- Holds the two cable sockets of one small motor inside a robot's wrist, so that the arm's harness can be unplugged there.
- It stands on a flat iron floor. A cover lies 36 mm above that floor.
- Power socket: thread M20 × 1.5, collar 23.5 mm across, plug 22 mm.
- Resolver socket: thread M16 × 1.5, collar 19.5 mm, plug 15 mm.
- Both plugs go in parallel to the floor, side by side, from the same side.
- Load: the push and pull of a hand on a plug, and the shaking of a fast arm.
- Closed space, some grease, 5 to 40 °C outside.
- 300 a year.

An angle is enough: a foot on the floor and an upright that takes both sockets. It is laser cut from S235 sheet, folded once, drilled and tapped, then zinc plated. At 300 a year it needs no special tool.

The sheet is 4 mm thick so that the sockets screw straight into it. At 1.5 mm pitch that gives more than two full turns, which suits a hand-plugged connector and saves loose nuts in a tight space.

The upright is 34 mm high and stays 2 mm below the cover. Both socket centres lie 19 mm above the floor, so the 22 mm plug has 8 mm under it and 6 mm over it. They are 23 mm apart, which leaves 1.5 mm between the collars. A width of 49 mm then keeps 4 mm of metal outside each thread.

The foot is 30 mm long. Two M4 screws, 25 mm apart, hold it and stop it turning.

The model, in OpenSCAD:

```openscad
// Plug bracket. It stands on its edge; its foot lies along x, on y = 0.

$fn = 96;
eps = 0.01;

M4_CLEARANCE = 4.5;

BRACKET_SHEET = 4;
BRACKET_H = 34;
BRACKET_W = 30;
BRACKET_LONG = 49;
BRACKET_FOOT = [[20, 12], [20, 37]];  // (x, z)
POWER_SOCKET = [19, 14];              // (y, z)
RESOLVER_SOCKET = [19, 37];

function arc(radius, about, start, end, steps = 24) =
    [for (k = [0 : steps])
        let (angle = start + (end - start) * k / steps)
        about + radius * [cos(angle), sin(angle)]];

// An angle of sheet that stands on z = 0, with its outer corner at the origin.
module folded(width, depth, thickness, radius, height) {
    outer = radius + thickness;
    linear_extrude(height)
        polygon(concat(
            [[0, depth]],
            arc(outer, [outer, outer], 180, 270),
            [[width, 0], [width, thickness]],
            arc(radius, [outer, outer], 270, 180),
            [[thickness, depth]]
        ));
}

module foot_hole(diameter, at) {
    translate([at[0], -eps, at[1]])
        rotate([-90, 0, 0])
            cylinder(d = diameter, h = BRACKET_SHEET + 2 * eps);
}

module socket_hole(diameter, at) {
    translate([-eps, at[0], at[1]])
        rotate([0, 90, 0])
            cylinder(d = diameter, h = BRACKET_SHEET + 2 * eps);
}

difference() {
    folded(BRACKET_W, BRACKET_H, BRACKET_SHEET, BRACKET_SHEET, BRACKET_LONG);
    for (at = BRACKET_FOOT)
        foot_hole(M4_CLEARANCE, at);
    socket_hole(20, POWER_SOCKET);     // M20 x 1.5
    socket_hole(16, RESOLVER_SOCKET);  // M16 x 1.5
}
```
